A toy claw hammer for a wooden play bench needs its head, 20,000 a year.

- The handle ends in a 9.9 mm round tenon, 20 long, above a 13 mm shoulder, and enters from below.
- The hammer hangs by its head in a forward-open notch, 15 mm wide with R1 edges, whose centre is 22 mm in front of a board. The head has to rest on both sides of the notch.
- The next tool hangs 80 mm to the side of the striking face and reaches 24 mm back towards it. On the claw's side there are 80 mm free.
- It strikes wooden blocks and pegs, swung by a child of three or older.
- It should read as a claw hammer, but nothing on it may be sharp or pointed.

Beech takes knocks without denting much, and with the grain along the head the blow runs with the fibres. The striking end is round and the rest is flat, so the blank is turned first and then routed to profile, tumbled and painted, with the socket masked for glue.

The face is 26 mm across, in front of a 17 mm neck. The body is 20 mm thick, which leaves 5 mm of wood either side of the 10 mm socket. The socket is 21 mm deep, 1 more than the tenon, so the handle's shoulder closes on the head.

The flat underside is about 24 mm wide and bears about 3.5 mm on each side of the notch, beyond its rounded edges. Overall the head is about 80 mm long: 33 to the face, well short of the next tool, and 47 to the claw.

The claw is blunt, its end rounded to over 3 mm, with a 4 mm slit for looks. The cheeks' edges are R3, except along the underside and at the shoulder behind the neck, where tumbling breaks them.

The part in FreeCAD (millimetres):

```python
"""Hammer head. Y is up and X points to the striking face; the origin is the centre of the socket's mouth."""

import math

import FreeCAD as App
import Part
from FreeCAD import Vector

EDGE_R = 2
FIT = 0.2
TIP_ROOM = 1  # beyond the tenon's end
ROD_D = 10
HEAD_T, HEAD_R, EYE_W, CLAW_SLIT, CLAW_ROOT = 20, 3, 24, 4, -34
POLL_D, POLL_Y, POLL_X, POLL_L, NECK_D, NECK_X, NECK_L = 26, 16, 21, 12, 17, 16, 5
CLAW, HOLLOW, THROAT, CROWN, NAPE = (-52, -6), (-27, 11), (-EYE_W / 2, 7), (-12, 30), (NECK_X, 26)
TENON_L = 20


def crown_radius(end):
    """Radius of the arc that leaves the crown level and runs down to end."""
    dx, dy = end[0] - CROWN[0], end[1] - CROWN[1]
    return (dx**2 + dy**2) / (2 * abs(dy))


def on_circle(centre, radius, toward):
    """Point of the circle that lies in the direction of toward."""
    return centre + (toward - centre).normalize() * radius


def hammer_outline():
    claw, hollow, throat, crown, nape = [Vector(*p, 0) for p in (CLAW, HOLLOW, THROAT, CROWN, NAPE)]
    r = HEAD_R + FIT
    hollow_circle = Part.Circle(throat, hollow, claw)
    hollow_c, hollow_r = hollow_circle.Center, hollow_circle.Radius
    claw_r, nape_r = crown_radius(CLAW), crown_radius(NAPE)
    claw_c, nape_c = crown - Vector(0, claw_r, 0), crown - Vector(0, nape_r, 0)

    # Rounding of the throat, between the eye's side and the hollow
    x = throat.x - r
    throat_c = Vector(x, hollow_c.y + math.sqrt((hollow_r - r) ** 2 - (x - hollow_c.x) ** 2), 0)
    throat_start = Vector(throat.x, throat_c.y, 0)
    throat_end = on_circle(hollow_c, hollow_r, throat_c)

    # Rounding of the claw's tip, between the hollow and the crown
    span = hollow_c - claw_c
    d = span.Length
    u = span * (1 / d)
    along = ((claw_r - r) ** 2 - (hollow_r + r) ** 2 + d**2) / (2 * d)
    across = math.sqrt((claw_r - r) ** 2 - along**2)
    tip_c = claw_c + u * along + Vector(u.y, -u.x, 0) * across
    tip_start = on_circle(hollow_c, hollow_r, tip_c)
    tip_end = on_circle(claw_c, claw_r, tip_c)

    arcs = [
        Part.Arc(throat_start, on_circle(throat_c, r, throat), throat_end),
        Part.Arc(throat_end, hollow, tip_start),
        Part.Arc(tip_start, on_circle(tip_c, r, claw), tip_end),
        Part.Arc(tip_end, on_circle(claw_c, claw_r, (tip_end + crown) * 0.5), crown),
        Part.Arc(crown, on_circle(nape_c, nape_r, (crown + nape) * 0.5), nape),
    ]
    sides = Part.makePolygon([nape, Vector(NECK_X, 0, 0), Vector(-EYE_W / 2, 0, 0), throat_start])
    return Part.Face(Part.Wire([arc.toShape() for arc in arcs] + sides.Edges))


def round_corner(before, corner, after, radius):
    """Start, middle and end of the arc that rounds a corner between two straight lines."""
    u, v = (before - corner).normalize(), (after - corner).normalize()
    half = u.getAngle(v) / 2
    setback = radius / math.tan(half)
    middle = corner + (u + v).normalize() * (radius / math.sin(half) - radius)
    return corner + u * setback, middle, corner + v * setback


def poll_section():
    """The turned end of the hammer head: shoulder, neck and striking face."""
    face, shoulder = POLL_X + POLL_L, NECK_X - NECK_L
    poll = [Vector(face, POLL_D / 2, 0), Vector(POLL_X, POLL_D / 2, 0)]
    neck = [Vector(NECK_X + s * NECK_L / 2, NECK_D / 2, 0) for s in (1, -1)]
    start = Vector(-2 * face, 0, 0)
    points = [Vector(face, 0, 0), *poll, *neck, Vector(shoulder, POLL_D, 0)]
    edges = []
    last = points[0]
    for before, corner, after in zip(points, points[1:], points[2:]):
        a, middle, b = round_corner(before, corner, after, EDGE_R)
        edges += [Part.LineSegment(last, a).toShape(), Part.Arc(a, middle, b).toShape()]
        last = b
    edges += Part.makePolygon([last, points[-1], Vector(-2 * face, POLL_D, 0), start, points[0]]).Edges
    return Part.Face(Part.Wire(edges))


head = hammer_outline().translated(Vector(0, 0, -HEAD_T / 2)).extrude(Vector(0, 0, HEAD_T))
rims = []
for edge in head.Edges:
    c = edge.CenterOfMass
    # All round both flat sides, except at the socket's mouth and the neck
    if abs(c.z) > HEAD_T / 2 - 0.01 and c.y > 0.01 and c.x < NECK_X - 0.01:
        rims.append(edge)
head = head.makeFillet(HEAD_R, rims)

poll_blank = Part.makeCylinder(POLL_D, POLL_D, Vector(NECK_X, POLL_Y, 0), Vector(1, 0, 0))
turned = poll_section().revolve(Vector(0, 0, 0), Vector(1, 0, 0), 360).translated(Vector(0, POLL_Y, 0))
slit = Part.makeBox(HEAD_T, 2 * POLL_D, CLAW_SLIT, Vector(CLAW_ROOT - HEAD_T, -POLL_D, -CLAW_SLIT / 2))
eye = Part.makeCylinder(ROD_D / 2, TENON_L + TIP_ROOM, Vector(0, 0, 0), Vector(0, 1, 0))

result = head.fuse(poll_blank).common(turned).cut(slit).cut(eye).removeSplitter()
Part.show(result)
```
